A robot's cable harness passes from its junction box into the base through a window 180 mm wide and 110 mm high, and a fitter must reach through that window to clamp the harness before it is closed. Two of these parts then close it round a split rubber grommet, whose groove is 80 mm in diameter and 3 mm wide, centred in the window. M5 threads lie behind the box's wall at 52 mm to each side of the centre and 68 mm above and below it, and the washers of the box's own screws begin 106 mm to each side; the base is dusty inside, forces are only those of a tugged cable, and 200 parts are needed a year.

The harness is already in place when the window is closed, so a plate with a round hole could not be threaded over it. Two equal halves can. One shape, turned by 180°, serves both sides.

Each half is 104 x 152 mm, with half of the 80 mm hole in one edge. Together they overlap the window by 14 mm at the sides and 21 mm above and below. The outer edge ends about 2 mm short of the washers. Each half stops 0.1 mm short of the centre line, so the two meet without forcing. That leaves a slit of 0.2 mm above and below the grommet, and the halves lie on the wall without a gasket, so fine dust from the base can sift into the junction box. They must be bedded in a bead of silicone sealant round the window, and the slit filled with it.

The sheet is 3 mm DC01, as the grommet's groove asks, cut by laser and painted. Two 5.5 mm holes take the M5 screws. They lie 13 mm outside the window and 8 mm from the plate's edge.

CAD program (OpenSCAD, mm):

```openscad
// Throat plate.

$fn = 96;

M5_CLEAR = 5.5;
THROAT_GROMMET = 80;
THROAT_PLATE = [104, 152];  // two halves close it once the harness is clamped
THROAT_SCREWS = [[52, -68], [52, 68]];
BOX_T = 3;
GAP = 0.1;  // from the centre line to the plate's straight edge
eps = 0.01;

// A rectangle with corners of radius r.
module rounded_rectangle(size, r) {
    offset(r = r)
        square([size[0] - 2 * r, size[1] - 2 * r], center = true);
}

module throat_plate() {
    difference() {
        translate([THROAT_PLATE[0] / 2 + GAP, 0, 0])
            linear_extrude(height = BOX_T)
                rounded_rectangle(THROAT_PLATE, 2);

        translate([0, 0, -eps])
            cylinder(d = THROAT_GROMMET, h = BOX_T + 2 * eps, $fn = 192);

        for (p = THROAT_SCREWS)
            translate([p[0], p[1], -eps])
                cylinder(d = M5_CLEAR, h = BOX_T + 2 * eps);
    }
}

throat_plate();
```
